The post is the fixed half of a desk lamp's lower friction joint, 4,000 a year, and it carries the arm's pivot 36 mm above its foot, which stands on a flat 23 mm across and takes a 13.4 mm, 18 threads per inch tube 13.5 mm deep on the vertical axis. The moving half, a disc of 15 mm radius, turns against it on a vertical plane 4 mm to one side of that axis, with a friction washer of 26.5 × 18 × 1.5 mm centred on the plane. A 6 mm bolt, whose head seats 6.5 mm beyond the plane on the moving half, presses the joint with 500 N through a 14.5 mm washer, 1.2 mm thick, and springs on the post's side; that washer must lie between 11 and 14.5 mm from the bolt's head, and the joint slips at 2.2 N m.

A flat head for the joint has to grow out of a round neck that lies 4 mm to one side. That shape is best cast: brass CC754S in a gravity die, parted on its widest line with 3° of draft. Brass also lets the rubbing seats stay bare without rusting.

The head has a 15 mm radius to match its partner. A 27 mm pocket, machined to 0.75 mm from the joint's plane, seats the friction washer and leaves the cast faces 0.5 mm apart. On the other side a 15 mm spot face lies 5 mm from the plane. That puts the spring washer 11.5 to 12.7 mm from the bolt's head, and leaves a 4.25 mm web under the springs.

The neck is 19 mm across, with 2.8 mm of metal outside the thread. It begins 16.5 mm below the pivot, so the other disc turns past with about 1.5 mm to spare. The hole is tapped 15.8 mm deep, more than the tube needs.

The part in CadQuery (millimetres):

```python
"""Post, lying down: the origin is where the pivot crosses the joint's plane, x points down to the foot at x = 36, z runs along the pivot toward the springs, and the neck's axis lies at z = -4."""

import math
import cadquery as cq

IPS4 = 13.4
IPS4_CORE = 12
LOW_SPLIT = 4
GAP = 0.5
DRAFT = 3
LOW_R, LOW_T, LOW_EDGE, LOW_SHOULDER = 15, 8.5, 3.5, 16.5  # head radius, thickness, edge radius; where the full neck begins
POST_D, POST_L, LOW_TAIL, POST_SWEEP = 19, 36, (23, 22), (9, 4)  # a tail: the slope of its flanks, its length; a sweep: where the face starts to fall, and how far
POST_TAP = 15.8
POST_DRILL = 18
LOW_FRICTION_D = 26.5
FRICTION_T = 1.5
FRICTION_PLAY = 0.5
PIVOT_HOLE = 6.1
SPOT_D, KEYED_SEAT = 15, 5  # bare spot face for the keyed washer, from where the halves meet
SEAT_Z = FRICTION_T / 2
SLOPE = math.tan(math.radians(DRAFT))


def teardrop(r, flank, length, parting, radius=6):
    a = math.radians(flank)
    touch_x, touch_y = r * math.sin(a), r * math.cos(a)
    tip = touch_y - (length - touch_x) * math.tan(a)
    trim = radius * math.tan((math.pi / 2 - a) / 2)  # from a corner to where its rounding starts
    round_x, round_y = length - trim * math.cos(a), tip + trim * math.sin(a)
    return (
        cq.Workplane("XY", origin=(0, 0, parting))
        .moveTo(touch_x, touch_y)
        .threePointArc((-r, 0), (touch_x, -touch_y))
        .lineTo(round_x, -round_y)
        .tangentArcPoint((length, trim - tip), relative=False)
        .lineTo(length, tip - trim)
        .tangentArcPoint((round_x, round_y), relative=False)
        .close()
    )


def half_casting(r, thick, edge, tail, shoulder, parting, neck, sweep):
    """A head on its neck, cut back to the shoulder where the other half turns."""
    # a front half's face sweeps down into its neck
    start, drop = sweep
    run = tail[1] - start
    sweep_r = (run**2 + drop**2) / (2 * drop)
    half_turn = math.atan2(drop, run)
    sweep_down = (
        cq.Workplane("XZ")
        .moveTo(start, thick)
        .threePointArc(
            (start + sweep_r * math.sin(half_turn), thick - sweep_r * (1 - math.cos(half_turn))),
            (tail[1], thick - drop),
        )
        .lineTo(tail[1], thick)
        .close()
        .extrude(r, both=True)
    )
    clearance = (
        cq.Workplane("XZ")
        .polyline([(-2 * r, GAP / 2), (-2 * r, -20), (shoulder + 20 * SLOPE, -20), (shoulder, GAP / 2)])
        .close()
        .extrude(2 * r, both=True)
    )
    return (
        teardrop(r, *tail, parting)
        .extrude(thick - parting, taper=DRAFT)
        .cut(sweep_down)
        .edges()
        .filter(lambda e: e.BoundingBox().zmin > parting + 1 and abs(e.Center().x - start) > 0.01)
        .fillet(edge)
        .union(neck)
        .cut(clearance)
    )


def round_neck(d, length, start, parting):
    """Swells out of the head."""
    return (
        cq.Workplane("XZ", origin=(0, 0, parting))
        .polyline([(start, 0), (start + 1, d / 4), (start + d / 2, d / 2), (length, d / 2), (length, 0)])
        .close()
        .revolve(360, (0, 0, 0), (1, 0, 0))
        .edges(cq.selectors.NearestToPointSelector((start + 1, 0, parting)))
        .fillet(3)
        .edges(cq.selectors.NearestToPointSelector((start + d / 2, 0, parting)))
        .fillet(6)
    )


def post_casting():
    neck = round_neck(POST_D, POST_L, 5, -LOW_SPLIT)
    return half_casting(LOW_R, LOW_T, LOW_EDGE, LOW_TAIL, LOW_SHOULDER, -LOW_SPLIT, neck, POST_SWEEP)


POST_MOUTH = cq.Workplane("YZ", origin=(POST_L, 0, -LOW_SPLIT))

result = (
    post_casting()
    .cut(cq.Workplane("XY").circle((LOW_FRICTION_D + FRICTION_PLAY) / 2).extrude(SEAT_Z))
    .cut(cq.Workplane("XY").circle(PIVOT_HOLE / 2).extrude(LOW_T))
    .cut(cq.Workplane("XY", origin=(0, 0, KEYED_SEAT)).circle(SPOT_D / 2).extrude(LOW_T))
    .cut(POST_MOUTH.circle(IPS4 / 2).extrude(-POST_TAP))
    .cut(POST_MOUTH.circle(IPS4_CORE / 2).extrude(-POST_DRILL))
)
```
